This is the moving iron of a circuit breaker's short-circuit release: the coil draws it 3.3 mm down onto a fixed core, and it carries a plastic striker that trips the latch. Taking the core's end face as zero, it slides in a plastic bore that narrows from 6.15 mm at 3.3 mm to 5.98 mm at a stop at 14.3 mm, and the yoke's upper leg surrounds that bore from 10.2 to 11.7 mm. A spring of 3.1 mm outside diameter, 7.3 mm long at rest and 3.15 mm when solid, stands on the core round the striker's 2 mm stem and holds the plunger back with 4.2 N; the yearly need is 300,000, for air from −30 to 70 °C.

The plunger closes a magnetic circuit, so it is soft low-carbon steel. Its shape is a plain cup, which backward extrusion in a heading machine makes without cutting.

At 5.8 mm across it has 0.18 mm of play at the narrow end of its bore. Its 11 mm length fills the space from the 3.3 mm gap to the stop. With the gap closed its top stands at 11 mm, still 0.8 mm inside the yoke's upper leg, so the flux keeps its way in.

The recess is 3.4 mm wide for the 3.1 mm spring and 4 mm deep. The spring, 3.15 mm when solid, disappears into it, and the plunger can close flat on the core.

Beyond the recess a 1.92 mm hole runs another 4 mm. The 2 mm stem presses into it, so the striker needs no fastener. A bevel of 0.3 mm breaks the closed end's edge.

CAD program (CadQuery, mm):

```python
"""Plunger. Z = 0 is its open end, 3.3 mm above the core's end face at rest; Z points away from the core."""

import cadquery as cq

PLUNGER_L = 11
RECESS = 4
STEM_D = 2
STEM_IN = 8

PLUNGER = [(0, STEM_IN), (STEM_D / 2 - 0.04, STEM_IN), (STEM_D / 2 - 0.04, RECESS), (1.7, RECESS), (1.7, 0), (2.9, 0), (2.9, PLUNGER_L - 0.3),
           (2.6, PLUNGER_L), (0, PLUNGER_L)]

plunger = cq.Workplane("XZ").polyline(PLUNGER).close().revolve(360, (0, 0, 0), (0, 1, 0))

result = plunger
```
